The rod of a compact air cylinder joins its piston to the customer's load. Distances are from the shoulder on which the piston sits.

- Inward: a two-part piston with a 12 mm bore, 9 mm thick at the bore, then a 2.5 mm washer and an M12 nut 10.8 mm high, tightened to 35 N m. The cylinder's end wall leaves 26 mm.
- Outward: the rod runs in a 20 mm bush and a lip seal, finished to 20 f7. Its end is 82.5 mm away.
- The customer fits an M10 screw into that end and holds the rod with a 13 mm spanner. The last 10 mm are in reach.
- The front cap, with its seal, is slid on over this end.
- Load: 5.0 kN push and 4.7 kN pull, reversing every stroke; 98 N across the end.
- 5,000 a year.

C45 bar is turned at both ends, milled, ground and hard-chromed. The chrome gives the seal a hard, smooth track.

The outer end is turned down to 16 mm before its two 13 mm flats are milled, 6 mm long. Burrs from a spanner then lie below the running diameter, and a cone behind them leads the seal on. The M10 thread is 16 mm deep. Across the flats 1.5 mm of wall remains outside it, and the section there is about 103 mm², or 46 MPa at full pull.

At the piston's end a 12 mm stub, 23.5 mm long, takes piston, washer and nut with 1.2 mm to spare. Its thread starts from a fully rounded relief of 1.5 mm radius, because each stroke loads it. The root is 9.4 mm across. The nut's preload of about 14.6 kN puts 210 MPa there and exceeds the pull, so the joint stays closed.

The model, in build123d:

```python
"""Female rod."""

from math import radians, sin, tan
from build123d import *

CAP, BARREL = 17, 70
BODY = BARREL + 2 * CAP
CHAMFER = 0.4
DRILL_POINT = 140
PISTON_HALF = 8.2
WEB = 4.5
STUB_D = 12
STUB_FIT = 0.03
STUB_LENGTH = 23.5
BUFFER_PROUD = 1.8
PISTON_AT = BODY - CAP - BUFFER_PROUD - PISTON_HALF  # retracted
ROD_D, ROD_OUT = 19.94, 10  # 20 f7 with its chrome
FEMALE_TIP = (16, 13, 6)
FEMALE_D = 10
FEMALE_DEPTH, FEMALE_DRILL, FEMALE_DRILL_DEPTH = 16, 8.5, 20
SHOULDER_AT = PISTON_AT - WEB
FEMALE_ROD = SHOULDER_AT + ROD_OUT
STUB_RELIEF_AT = 2 * WEB + 1
STUB_RELIEF_R = 1.5
STUB_ROOT = 9.4


def slope(degrees):
    return tan(radians(degrees))


def outline(corners, plane=Plane.XY):
    """A sketch through corners (u, v), or (u, v, radius) where they are rounded."""
    points, turns = [Vector(c[:2]) for c in corners], []
    for k, corner in enumerate(corners):
        here, radius = points[k], sum(corner[2:])
        back, ahead = (points[k - 1] - here).normalized(), (points[(k + 1) % len(points)] - here).normalized()
        half = radians(back.get_angle(ahead)) / 2
        bulge = (back + ahead).normalized() * radius * (1 / sin(half) - 1)
        turns.append([here + back * radius / tan(half), here + bulge, here + ahead * radius / tan(half)] if radius else [here])
    edges = [Edge.make_three_point_arc(*turn) for turn in turns if len(turn) == 3]
    edges += [Edge.make_line(turns[k - 1][-1], turn[0]) for k, turn in enumerate(turns)]
    face = Face(Wire(edges))
    return plane * (face if face.normal_at().Z > 0 else -face)


def half_section(corners):
    """The half section (radius, z) of a round piece."""
    return outline(corners, Plane.XZ)


def drilled(d, depth, way=-1):
    """The corners of a drilled hole's end in a half section: full diameter to depth, then the point."""
    return [(d / 2, depth), (0, depth + way * d / 2 / slope(DRILL_POINT / 2))]


def stub_profile():
    """The rod's inner end, from the piston's shoulder at z = 0: seat and M12 thread."""
    seat, r = (STUB_D - STUB_FIT) / 2, STUB_D / 2
    return [(ROD_D / 2, -CHAMFER), (ROD_D / 2 - CHAMFER, 0), (seat, 0), (seat, STUB_RELIEF_AT), (r, STUB_RELIEF_AT),
            (r, STUB_LENGTH - 1), (r - 1, STUB_LENGTH), (0, STUB_LENGTH)]


def stub_relief():
    """The thread's relief is fully round, since every stroke loads it."""
    with BuildPart() as groove:
        with Locations((0, 0, STUB_RELIEF_AT)):
            Torus(STUB_ROOT / 2 + STUB_RELIEF_R, STUB_RELIEF_R)
    return groove.part


def tip_profile(end, tip):
    """The rod's outer end, turned under size so that a spanner's burrs spare the seal; a cone leads the seal on."""
    r, length = tip[0] / 2, tip[2] + 0.4
    return [(r - 0.6, end), (r, end + 0.6), (r, end + length), (ROD_D / 2, end + length + max(1, 1.2 * (ROD_D / 2 - r)))]


def flats(end, tip):
    with BuildSketch(Plane.XY.offset(end)) as sketch:
        with GridLocations(tip[1] + 4, 0, 2, 1):
            Rectangle(4, ROD_D)
    return sketch.sketch


end, r = -FEMALE_ROD, FEMALE_D / 2
thread = [*drilled(FEMALE_DRILL, end + FEMALE_DRILL_DEPTH, 1)[::-1], (FEMALE_DRILL / 2, end + FEMALE_DEPTH), (r, end + FEMALE_DEPTH), (r, end + 0.3), (r + 0.3, end)]
with BuildPart() as rod:
    revolve(half_section(thread + tip_profile(end, FEMALE_TIP) + stub_profile()), Axis.Z)
    add(stub_relief(), mode=Mode.SUBTRACT)
    extrude(flats(end, FEMALE_TIP), FEMALE_TIP[2], mode=Mode.SUBTRACT)

result = rod.part
```
